- Closes the opening through which a robot's shoulder motor is fitted.
- Datum: the shoulder axis, on the drum's rim.
- Rim: its outer edge follows an arc of 98.4 mm about the axis and one of 75.4 mm about a point 55 mm behind it, joined by tangents. The opening lies 15.4 mm inside that edge.
- Threads: six M5. Four are 90 mm from the axis, at 90, 150, 210 and 270 degrees from rearward; two are 67 mm from the rear point, at ±35 degrees.
- The motor's end, 66 mm across and 57 mm behind the axis, stands 2 mm proud of the rim.
- A gasket, 0.8 mm when squeezed, holds at least 50 Pa against solvent mist.
- 60 a year.

A flat lid would hit the motor, which stands 2 mm proud of the rim with only 0.8 mm of gasket to make up for it. So the lid is 14 mm thick and hollowed 9 mm deep, which leaves 7.8 mm of air over the motor and a 5 mm skin.

The thick border stays stiff between six widely spaced screws and presses the gasket evenly. Their heads are sunk 5 mm, flush with the face, where they collect less paint.

The outline follows the rim 0.4 mm inside its edge, so the lid covers nearly all of the rim without standing proud. The outer edge is rounded 3 mm for wiping. A laser-cut blank of 6061-T6 is milled; at 60 a year a casting pattern for so simple a shape isn't worthwhile.

The part in CadQuery (millimetres):

```python
"""Shoulder lid. The shoulder axis runs through x = -160, y = 240; x points rearward and y up, and z = 0 lies on the gasket."""

import math
import cadquery as cq

CLEAR = {3: 3.4, 4: 4.5, 5: 5.5, 6: 6.6, 8: 9, 10: 11, 12: 13}
SEAT = {3: 6, 4: 8, 5: 10, 6: 11, 8: 15, 10: 18, 12: 25}
axes_ahead, axes_shoulder = 160, 520
base_top = 264
seal_ring_crown, seal_ring_gap = 15, 1
turret_drum, turret_tail, turret_opening = 101, (55, 78), 18
turret_z = base_top + seal_ring_crown + seal_ring_gap
turret_axis = axes_shoulder - turret_z
lid_inset, lid_t, lid_pocket, lid_edge, lid_screw_inset = 3, 14, 9, 3, 11


def polar(x, r, degrees):
    """The point at r and degrees round (x, turret_axis)."""
    return (x + r * math.cos(math.radians(degrees)), turret_axis + r * math.sin(math.radians(degrees)))


def drum_outline(inset_by=0):
    # The shoulder drum; its tail makes room for the shoulder motor
    front, rear = -axes_ahead, turret_tail[0] - axes_ahead
    r, s = turret_drum - inset_by, turret_tail[1] - inset_by
    a = math.degrees(math.acos((r - s) / (rear - front)))
    return (
        cq.Workplane("XY")
        .moveTo(*polar(front, r, a))
        .threePointArc(polar(front, r, 180), polar(front, r, -a))
        .lineTo(*polar(rear, s, -a))
        .threePointArc(polar(rear, s, 0), polar(rear, s, a))
        .close()
    )


def lid_screws():
    front = [polar(-axes_ahead, turret_drum - lid_screw_inset, a) for a in (90, 150, 210, 270)]
    return front + [polar(turret_tail[0] - axes_ahead, turret_tail[1] - lid_screw_inset, a) for a in (-35, 35)]


# Closes the drum over the shoulder motor, with its outside toward -z
part = drum_outline(lid_inset).extrude(-lid_t).faces("<Z").edges().fillet(lid_edge)
part = part.cut(drum_outline(turret_opening + 1).extrude(-lid_pocket))

outside = cq.Workplane("XY", origin=(0, 0, -lid_t))
part = part.cut(outside.pushPoints(lid_screws()).circle(CLEAR[5] / 2).extrude(lid_t))
part = part.cut(outside.pushPoints(lid_screws()).circle(SEAT[5] / 2).extrude(5))

result = part
```
